Rear cover of a robot's chest. Heights z are from the floor; y runs rearward from the waist axis, x sideways.

- It meets the front shell in the plane y = -4, where that is 137 mm from the middle at its lower edge, z = 1122, 158 at 1195 and 171 at 1250. A band bonded inside it, 2.6 mm further in, runs on down to z = 1113.
- The shoulder covers' seam runs straight from (x 182, z 1250) to (131, 1445).
- Collar opening: 46 mm either side at z = 1398, widening to 79 at 1445.
- Lower edge at z = 1113.
- A bonded mount inside takes four M4 cap screws from behind, at (±85, 1308) and (±67, 1215).
- A 40 W computer reaches y = 95, from z = 1190 to 1300. Its warm air must get out.
- A stop button's head, 40 mm across, comes through at z = 1342.
- 50 a year.

The shell is wide, shallow and open to the front, which suits ABS sheet formed over a tool. I give it a 2.5 mm wall and 3° of draft from the side seam rearward. After forming, the edges and openings are routed and the outside is painted.

The back is fullest, 110 mm behind the waist axis, at z = 1300. That leaves 8 to 12 mm of air behind the computer. Five slots of 90 by 4 mm, 9 mm apart and centred at z = 1285, let the warm air out at the computer's upper end.

The stop button gets a 42 mm hole, so the head moves freely and a blow doesn't reach the shell. The four screws pass through 8.5 mm holes, wide enough for an M4 head, and clamp the mount inside; the sheet itself carries no screw load. The side seam stops 0.3 mm behind its plane, to share a 0.6 mm gap with the front shell.

The part in build123d (millimetres):

```python
"""Back shell."""

import math
from bisect import bisect
from functools import cache
from itertools import accumulate
from build123d import *

SEAM = 0.6
CAP_HEAD = {2.5: 4.5, 3: 5.5, 4: 7, 5: 8.5, 6: 10, 8: 13, 10: 16}  # ISO 4762
NOD_Z = 1510
WALL = 2.5
CHEST_ROWS = [(1098, 130, -115, 101, 3.4), (1148, 144, -121, 104, 3.2), (1195, 158, -127, 107, 3), (1240, 169, -131, 109, 3), (1300, 180, -130, 110, 3),
              (1345, 184, -123, 107, 2.8), (1378, 183, -110, 99, 2.6), (1400, 179, -93, 88, 2.3), (1414, 168, -74, 76, 2.1), (1425, 134, -56, 64, 2),
              (1433, 92, -40, 52, 2), (1439, 45, -20, 36, 2)]
END_GAP, SHIELD, CAP_PLAY = 0.5, 1.5, 0.2  # these values aren't used here; SHIELD is set anew below
CHEST_SCREWS = [(-100, 1308), (100, 1308), (-82, 1215), (82, 1215)]
BACK_SHIFT = 15  # the back shell's screws lie this far nearer the middle than the front shell's, which CHEST_SCREWS gives
COMPUTER_Z = 1245
BACK_STOP_Z = 1342
SPLIT_Y = -4
ARMHOLE = [(131, 1445), (182, 1250)]  # the slanted seam between chest and shoulder ring
CHEST_HEM, HEM_Z = [(54, 1220), (98, 1158), (131, 1122)], 1113
SHIELD, SHIELD_BLEND = [(46, 1283, 14), (104, 1386, 10)], 4
SHIELD_SUNK = (1.2, 0.6)  # back and up, so that it fades toward the top
NECKLINE = [(46, 1398), (79, 1445)]
STOP_HEAD = 40  # mushroom head diameter
PY = Vector(0, 1, 0)
ON_BASE = (Align.CENTER, Align.CENTER, Align.MIN)


def at_y(points, y):
    return [(x, y, z) for x, z in points]


def both_sides(points):
    """A half outline and its mirror image."""
    return [*points, *((-u, *rest) for u, *rest in reversed(points))]


def bosses(points, along, d, length, mode=Mode.ADD):
    with Locations([Plane(p, z_dir=along) for p in points]):
        Cylinder(d / 2, length, align=ON_BASE, mode=mode)


def holes(points, along, d, depth):
    bosses(points, along, d, depth, Mode.SUBTRACT)


def outline(points, radius=0.0, plane=Plane.XY):
    """A polygon with rounded corners; a point's third number is its own radius."""
    flat = [p[:2] for p in points]
    area = sum(a[0] * b[1] - a[1] * b[0] for a, b in zip(flat, flat[1:] + flat[:1]))
    with BuildSketch(plane) as sketch:
        Polygon(*(flat if area > 0 else flat[::-1]), align=None)
        for u, v, *own in points:
            if r := own[0] if own else radius:
                fillet(sketch.vertices().sort_by_distance((u, v, 0))[0], r)
    return sketch.sketch


def block(xs, ys, zs, mode=Mode.ADD):
    with Locations(Vector(*(sum(span) / 2 for span in (xs, ys, zs)))):
        Box(*(abs(b - a) for a, b in (xs, ys, zs)), mode=mode)


def through(sketch, mode=Mode.SUBTRACT):
    extrude(sketch, 2000, both=True, mode=mode)


def hollow(skin, room, kept=()):
    """A shell; what is kept stands in the room and grows into the wall."""
    add(skin)
    add(room.cut(*kept) if kept else room, mode=Mode.SUBTRACT)


def keep_side(side, y):
    """Keeps what lies before (-1) or behind (1) a seam at y."""
    block((-400, 400), (y + side * SEAM / 2, y + side * 400), (-2000, 2000), Mode.INTERSECT)


def section(z, half, front, back, n, slope, mid):
    """24 points at even steps round the outline at height z. n: 2 an ellipse, 3 full, 6 nearly square. Both halves lean in from the widest line by slope."""
    mid, halves = (front + back) / 2 if mid is None else mid, []
    for high in (back - mid, front - mid):
        turns = [k * math.pi / 400 for k in range(201)]
        rise = [math.sin(t) ** (2 / n) for t in turns]
        fine = [((half - slope * abs(high) * r) * math.cos(t) ** (2 / n), mid + high * r, z) for t, r in zip(turns, rise)]
        run = [0, *accumulate(math.dist(a, b) for a, b in zip(fine, fine[1:]))]
        spots = [(bisect(run, s := run[-1] * k / 6) - 1, s) for k in range(6)]
        quarter = [Vector(fine[i]) + (Vector(fine[i + 1]) - Vector(fine[i])) * ((s - run[i]) / (run[i + 1] - run[i])) for i, s in spots]
        halves.append([*quarter, Vector(0, mid + high, z), *(Vector(-p.X, p.Y, z) for p in reversed(quarter))])
    return halves[0] + halves[1][-2:0:-1]


def section_wire(points, slope, side):
    """The closed curve through a section's points; side 1 gives the back half alone."""
    edges = []
    for way, half in ((1, points[:13]), (-1, points[:1] + points[:11:-1])):
        ends = [Vector(-slope, turn * way, 0).normalized() * (half[1] - half[0]).length for turn in (1, -1)]
        edges.append(Edge.make_spline(half, ends, parameters=list(range(13)), scale=False))
    return Wire([edges[0], Edge.make_line(points[12], points[0])] if side else edges)


def inside(grid, wall, closed):
    """The sections moved in by the wall, square to the skin. At an open end the room runs 1 past it."""
    room = []
    for i, row in enumerate(grid):
        below, above, points = grid[max(i - 1, 0)], grid[min(i + 1, len(grid) - 1)], []
        for k, p in enumerate(row):
            up = above[k] - below[k]
            q = p - (row[(k + 1) % 24] - row[k - 1]).cross(up).normalized() * wall
            if i in (0, len(grid) - 1):
                way = 1 if i else -1
                q = Vector(q.X, q.Y, p.Z - way * wall) if closed[way > 0] else q + up * ((p.Z + way - q.Z) / up.Z)
            points.append(q)
        room.append(points)
    return room


def rounded(row, depth, how):
    """Rows that close an end over depth: a "dome", or a crowned drum about "x" or "y"."""
    z, half, front, back, n = row
    mid, out = (front + back) / 2, []
    for f in (0.12, 0.2, 0.3, 0.4, 0.5, 0.6, 0.7, 0.8, 0.87, 0.93, 0.97, 0.99, 1):
        full = (1 - (1 - f * f) ** 1.75) ** (1 / 3.5)
        fx, fy = {"dome": (f, f), "x": (full, f), "y": (f, full)}[how]
        out.append((z + depth * (1 - math.sqrt(1 - f * f)), half * fx, mid + (front - mid) * fy, mid + (back - mid) * fy, n))
    return out


def even(rows):
    """Rows at even steps, on curves that pass through the given ones and never overshoot them."""
    steps = [math.hypot(b[0] - a[0], max(abs(v - u) for u, v in zip(a[1:4], b[1:4]))) for a, b in zip(rows, rows[1:])]
    rates = [[(v - u) / h for u, v in zip(a, b)] for a, b, h in zip(rows, rows[1:], steps)]
    slopes = [rates[0], *([2 * p * q / (p + q) if p * q > 0 else 0 for p, q in zip(a, b)] for a, b in zip(rates, rates[1:])), rates[-1]]
    out, count = [], min(max(round(sum(steps) / 11), 20), 36)
    for i in range(count):
        s, k = i * sum(steps) / (count - 1), 0
        while k < len(steps) - 1 and s > steps[k]:
            s, k = s - steps[k], k + 1
        t, h = s / steps[k], steps[k]
        out.append([(1 + 2 * t) * (1 - t) ** 2 * a + t * (1 - t) ** 2 * h * p + t * t * (3 - 2 * t) * b + t * t * (t - 1) * h * q
                    for a, b, p, q in zip(rows[k], rows[k + 1], slopes[k], slopes[k + 1])])
    return out


def body(rows, wall=0.0, start=None, end=None, side=0, draft=0.0, mid=None):
    """A smooth solid up through the rows; with wall, the room inside it. start, end: (depth, how) closes that end."""
    if start:
        rows = rounded(rows[0], *start) + rows[1:]
    if end:
        rows = rows[:-1] + rounded(rows[-1], -end[0], end[1])[::-1]
    slope = math.tan(math.radians(draft))
    grid = [section(*row, slope, mid) for row in (even(rows) if len(rows) > 2 else rows)]
    return Solid.make_loft([section_wire(points, slope, side) for points in (inside(grid, wall, (start, end)) if wall else grid)])


@cache
def chest_skin(wall=0.0):
    return body(CHEST_ROWS, wall, draft=3, mid=SPLIT_Y)


def shell_screws(points, side):
    return [(x - math.copysign(BACK_SHIFT, x) * (side > 0), z) for x, z in points]


def neckline(play=0.0):
    """The opening for the collar, seen from the front."""
    (x0, z0), (x1, z1) = NECKLINE
    return outline(both_sides([(x0 - play, z0 + play, 20), (x1 - play, z1), (x1 - play, NOD_Z)]))


def chest_hem():
    return [(*CHEST_HEM[0], 16), (*CHEST_HEM[1], 60), (*CHEST_HEM[2], 20), (200, CHEST_HEM[2][1])]


def shield_floor(wall=0.0):
    return Pos(0, *SHIELD_SUNK) * chest_skin(wall)


@cache
def breast(wall=0.0):
    """The front shell's skin, with its sunk shield. The back shell doesn't use it."""
    skin, floor, shield = chest_skin(wall), shield_floor(wall), Plane.XZ * outline(both_sides(SHIELD))

    def across_blend(edge, t):
        """From the air to the inside; the ramp runs on past both faces by half its width."""
        at, across = edge @ t, (edge % t).cross(PY)
        out = across * math.copysign(SHIELD_BLEND, across.dot(at - shield.face().center()))
        top, foot = (min((hit for hit, _ in face.find_intersection_points(Axis(p, PY))), key=lambda hit: hit.Y) for face, p in ((skin, at + out), (floor, at)))
        top, foot = top + (top - foot) / 2, foot + (foot - top) / 2
        return Vector(top.X, -160, top.Z), top, foot, Vector(foot.X, -60, foot.Z)

    sides = [[Edge.make_spline(list(points), parameters=list(range(7))) for points in zip(*(across_blend(edge, k / 6) for k in range(7)))] for edge in shield.edges()]
    return skin.cut(Solid.make_loft([Wire(rim) for rim in zip(*sides)], ruled=True).cut(floor))


def chest_outline(side):
    """Hem, armholes and neckline, seen from the front or the back."""
    hem = chest_hem() if side < 0 else [(200, HEM_Z)]
    with BuildSketch() as sketch:
        add(outline(both_sides([*hem, (200, ARMHOLE[1][1]), *ARMHOLE[::-1]])))
        add(neckline(), mode=Mode.SUBTRACT)
    return sketch.sketch


def chest_half(side):
    skin = breast if side < 0 else chest_skin
    hollow(skin(), skin(WALL))
    keep_side(side, SPLIT_Y)
    through(Plane.XZ * chest_outline(side), Mode.INTERSECT)


def outlet_slots():
    with BuildSketch() as slots:
        with Locations((0, COMPUTER_Z + 40)), GridLocations(0, 9, 1, 5):
            SlotOverall(90, 4)
    return slots.sketch


with BuildPart() as shell:
    chest_half(1)
    holes(at_y(shell_screws(CHEST_SCREWS, 1), 0), PY, CAP_HEAD[4] + 1.5, 150)
    through(Plane.XZ * outlet_slots())
    holes([(0, 0, BACK_STOP_Z)], PY, STOP_HEAD + 2, 150)

result = shell.part
```
